A fire nozzle throws a ring of water outward at 45 degrees. This sleeve slides on the barrel: forward it must gather the ring into a jet, drawn back it must leave the fog untouched.

Datum: the barrel's mouth, distances backward, sleeve in mid position.
1. It moves 10 mm forward and 17 mm back.
2. The barrel is 86.6 mm across. A guide ring (69 to 73 mm) and a seal (62 to 66 mm) on it run in an 87 mm bore.
3. Its head, 99.6 mm across, covers the last 17 mm. A guide ring (11 to 15 mm) and a seal (4 to 8 mm) there run in a 100 mm bore.
4. The spray's outer edge is 88 mm across at the mouth.
5. An M10 post, with a 20 mm seat 62 mm from the axis, drives it at 35 mm with up to 750 N. The post's 6 mm tip reaches through the sleeve into a groove in the barrel, whose walls stop the sleeve at both ends.
6. The actuator's tube lies 63 mm from the axis and ends at 76 mm.
7. Wet and gritty; 300 a year.

Both bores must be concentric or the sleeve binds, so they are turned in one chucking from 6061-T6 tube. Hard anodising gives the seals and guide rings a surface that grit wears slowly.

The 87 mm bore reaches 85 mm behind the mouth, so the rear guide ring is still covered at full jet. The step to the 100 mm bore lies at 28 mm and stops 1 mm short of the barrel's head in that position. A 3 mm vent lets the shrinking chamber between them breathe.

In front, the 100 mm bore ends in a 45 degree cone. Drawn right back, the cone starts level with the barrel's mouth and runs parallel to the spray, outside it. Forward, the spray strikes the straight bore and is gathered.

The head is 126 mm across, which gives the M10 post 18.5 mm of thread under a milled flat. Behind it the outside drops to 100 mm and passes the actuator's tube with 13 mm to spare.

The part in CadQuery (millimetres):

```python
"""Pattern sleeve, in mid position. Z runs forward along the jet, and the barrel's mouth lies at z = 280."""

import cadquery as cq

SLEEVE_STROKE, SLEEVE_OVER = (-16, 9), 1  # where the actuator's end switches are set, full fog and straight jet, and from there to each stop
SLEEVE_RANGE = (SLEEVE_STROKE[0] - SLEEVE_OVER, SLEEVE_STROKE[1] + SLEEVE_OVER)
BARREL_D = 87
BARREL_HEAD = 100
SLEEVE_Z, SLEEVE_D, HEAD_Z, HEAD_D, SLEEVE_END, CONE_L = 195, 100, 234, 126, 308, 11
POST_Z = 245
POST_SEAT = 62
BARREL_COLLAR = 263

CHAMBER_Z = BARREL_COLLAR - SLEEVE_RANGE[1] - 1
POST = (POST_SEAT, 0, POST_Z)
SLEEVE_VENT = (0, -HEAD_D / 2, CHAMBER_Z + 2.5)


def rim(d, z):
    """Picks the round edge of this diameter at this height."""
    return lambda e: e.geomType() == "CIRCLE" and abs(e.radius() - d / 2) < 0.01 and abs(e.Center().z - z) < 0.01


def sleeve_blank():
    corners = [
        (BARREL_D, SLEEVE_Z),
        (SLEEVE_D, SLEEVE_Z),
        (SLEEVE_D, HEAD_Z - 5),
        (HEAD_D, HEAD_Z + 2),
        (HEAD_D, SLEEVE_END),
        (BARREL_HEAD + 2 * CONE_L, SLEEVE_END),
        (BARREL_HEAD, SLEEVE_END - CONE_L),
        (BARREL_HEAD, CHAMBER_Z),
        (BARREL_D, CHAMBER_Z),
    ]
    return (
        cq.Workplane("XZ")
        .polyline([(d / 2, z) for d, z in corners])
        .close()
        .revolve(360, (0, 0, 0), (0, 1, 0))
        .edges().filter(rim(BARREL_D, SLEEVE_Z)).chamfer(1)
        .edges().filter(rim(SLEEVE_D, SLEEVE_Z)).fillet(4)
        .edges().filter(rim(HEAD_D, HEAD_Z + 2)).fillet(5)
        .edges().filter(rim(HEAD_D, SLEEVE_END)).chamfer(1)
        .edges().filter(rim(BARREL_D, CHAMBER_Z)).chamfer(0.8)
    )


post_seat = cq.Workplane("YZ", origin=POST).circle(10).extrude(3)
post_hole = cq.Workplane("YZ", origin=POST).circle(5).extrude(-(POST_SEAT - BARREL_D / 2 + 1))
vent = cq.Workplane("XZ", origin=SLEEVE_VENT).circle(1.5).extrude(-15)

sleeve = sleeve_blank().cut(post_seat).cut(post_hole).cut(vent)

result = sleeve
```
